- Job: keep a desk stand with a robotic hand from sliding on a table or scratching it. Stand and hand weigh 3.85 N together.
- Datum: centre of the stand's round foot, on its underside.
- Groove in the underside: 3 mm wide and 1.2 mm deep, between radii of 47.1 and 50.1 mm. One side is straight, with groove walls 43.1 and 46.1 mm from the centre; the corners there have radii of 10.8 and 13.8 mm.
- Opposite the straight side a twin power lead, 3.4 mm wide and 1.7 mm high, leaves at table level, 7 mm to one side of the centre. Its way through the rim is 4.6 mm wide, and its roof is 1.4 mm above the underside.
- The band must stay in when the stand is lifted, and come out by hand.
- Dry indoor use; 150 a year.

The lead is 1.7 mm high, but its way is only 1.4 mm deep, so the band must lift the underside at least 0.3 mm off the table. Rubber sheet 2 mm thick in a 1.2 mm groove lifts it 0.8 mm.

The outline follows the groove, straight side included, but is 3.5 mm wide against 3 mm. That gives 0.25 mm of press on each wall, which holds the band without glue and still lets it be pulled out.

A gap 5 mm wide, 7 mm off centre, leaves the lead free. It turns the band into an open ring.

All edges are square to the sheet and the thickness is constant, so the band is laser-cut flat. At 150 a year that saves a mould.

The part in FreeCAD (millimetres):

```python
"""Grip band, as it lies in use: z = 0 is the table, and the brief's datum is at (-1, -1, 0.8)."""

import math

import FreeCAD as App
import Part
from FreeCAD import Vector

FOOT_RADIUS = 51.3
FOOT_CENTRE = (-1, -1)
FOOT_FLAT = -48.3
BAND_INSET, BAND_WIDTH, BAND_THICKNESS, BAND_PRESS = 1.2, 3, 2, 0.5
LEAD_OUT = -8


def foot(inset):
    cx, cy = FOOT_CENTRE
    radius = FOOT_RADIUS - inset
    flat = FOOT_FLAT + inset
    corner = 15 - inset

    # centre of the right corner's arc, relative to the foot's centre
    dy = flat + corner - cy
    dx = math.sqrt((radius - corner) ** 2 - dy ** 2)
    end = math.atan2(dy, dx)
    middle = (end - math.pi / 2) / 2

    def corner_points(side):
        return [
            Vector(cx + side * (dx + corner * math.cos(a)), cy + dy + corner * math.sin(a), 0)
            for a in (-math.pi / 2, middle, end)
        ]

    right = corner_points(1)
    left = corner_points(-1)
    top = Vector(cx, cy + radius, 0)
    edges = [
        Part.LineSegment(left[0], right[0]).toShape(),
        Part.Arc(right[0], right[1], right[2]).toShape(),
        Part.Arc(right[2], top, left[2]).toShape(),
        Part.Arc(left[2], left[1], left[0]).toShape(),
    ]
    return Part.Face(Part.Wire(edges))


up = Vector(0, 0, BAND_THICKNESS)
outer = foot(BAND_INSET - BAND_PRESS / 2).extrude(up)
inner = foot(BAND_INSET + BAND_WIDTH + BAND_PRESS / 2).extrude(up)
gap = Part.makeBox(5, 20, BAND_THICKNESS, Vector(LEAD_OUT - 5 / 2, FOOT_RADIUS - 20 / 2, 0))  # open for the lead

result = outer.cut(inner).cut(gap)
Part.show(result)
```
